- Stands on a placing head's bearing block and holds the air cylinders above it.
- Datum: block underside z = 0, spindle axis x = y = 0. The column is behind the spindle.
- Block tail: 48.9 mm wide, 18 mm high, R4 corners, ending at x = -61. Two M3 screws enter each side at x = -56 and -41, z = 5.
- A top plate, 60 mm wide, rests at z = 94. Three M3 screws come down through it, at x = -64, y = 0 and at x = -41, y = 27 and -27.
- A 12 mm cylinder hangs from that plate at x = -48, y = -8, down to z = 21. It pushes the plate up with 25 N.
- A second cylinder, threaded M10 x 1, lies along x at y = 12, z = 31.5, and is held from behind.
- A hose bracket bolts on behind: M3 at y = 19, z = 69 and 85.
- The head stops at 28 m/s² on average, so keep it light.
- 300 a year.

The column must wrap round one cylinder, hold another through its back and stay open toward the spindle. A channel does all three. I take 6061-T6 channel, 60 x 32 mm with 6 mm walls, sawn and milled square to 97 mm.

Its inside is 48 mm as supplied, too narrow for the 48.9 mm tail. So a seat 49 mm wide and 21.5 mm high is milled in the foot. This leaves 0.1 mm of play and 5.5 mm of wall. The seat's corners are R3.5, inside the tail's R4, so the corners do not bind.

The back wall is tapped M10 x 1 for the turning cylinder and M3 for the hose bracket. Three M3 threads in the upper end, one in the back and one in each flange, hold the top plate. The side holes are drilled in a jig.

The milled channel alone cannot be fitted, so the model has all ten holes at the places in the brief: four 3.4 mm holes through the sides, one M10 x 1 and two M3 threads through the back, and three M3 threads, 7 mm deep, in the upper end. The threads are drawn at their full diameter; their drills are 9 mm for the M10 x 1 and 2.5 mm for the M3.

The model, in CadQuery:

```python
"""Head column.

x = 0 is its back, 67 mm behind the spindle's axis; z = 0 is its foot, 3 mm below the block's underside.
COLUMN_Z and COLUMN_TOP are heights above the floor, where the block's underside is at 1029.
"""

import cadquery as cq

COLUMN_L = 32
COLUMN_W = 60
COLUMN_WALL = 6
COLUMN_Z = 1026
COLUMN_TOP = 1123
COLUMN_SEAT_W, COLUMN_SEAT_H, COLUMN_SEAT_R = 49, 21.5, 3.5  # milled in the channel's foot, for the bearing block's tail
POINT = 0.3


def blind_thread(d, pitch, full, depth):
    """A blind tapped hole, down from the origin. full: the length of its thread."""
    r, small = d / 2, (d - pitch) / 2
    profile = [(0, 0), (r, 0), (r, -full), (small, -full), (small, -depth), (0, -depth - 2 * POINT * small)]
    return cq.Workplane("XZ").polyline(profile).close().revolve(360, (0, 0), (0, 1))


COLUMN_HALF = [(0, COLUMN_W / 2), (COLUMN_L, COLUMN_W / 2), (COLUMN_L, COLUMN_W / 2 - COLUMN_WALL), (COLUMN_WALL, COLUMN_W / 2 - COLUMN_WALL)]
COLUMN_SECTION = [(x, -y) for x, y in COLUMN_HALF] + COLUMN_HALF[::-1]

column = cq.Workplane("XY").polyline(COLUMN_SECTION).close().extrude(COLUMN_TOP - COLUMN_Z)

seat = (
    cq.Workplane("XY")
    .box(2 * COLUMN_L - COLUMN_WALL, COLUMN_SEAT_W, COLUMN_SEAT_H, centered=(False, True, False))
    .edges("|Z")
    .fillet(COLUMN_SEAT_R)
    .translate((COLUMN_WALL, 0, 0))
)
column = column.cut(seat)

# the brief's places, with 67 added to x and 3 to z
tail_holes = cq.Workplane("XZ").pushPoints([(11, 8), (26, 8)]).circle(3.4 / 2).extrude(COLUMN_W / 2, both=True)  # to the block's tail
cylinder_hole = cq.Workplane("YZ").center(12, 34.5).circle(10 / 2).extrude(COLUMN_WALL)  # turning cylinder
bracket_holes = cq.Workplane("YZ").pushPoints([(19, 72), (19, 88)]).circle(3 / 2).extrude(COLUMN_WALL)  # hose bracket
column = column.cut(tail_holes).cut(cylinder_hole).cut(bracket_holes)

plate_hole = blind_thread(3, pitch=0.5, full=7, depth=8)
for x, y in ((3, 0), (26, 27), (26, -27)):  # top plate
    column = column.cut(plate_hole.translate((x, y, COLUMN_TOP - COLUMN_Z)))

result = column
```
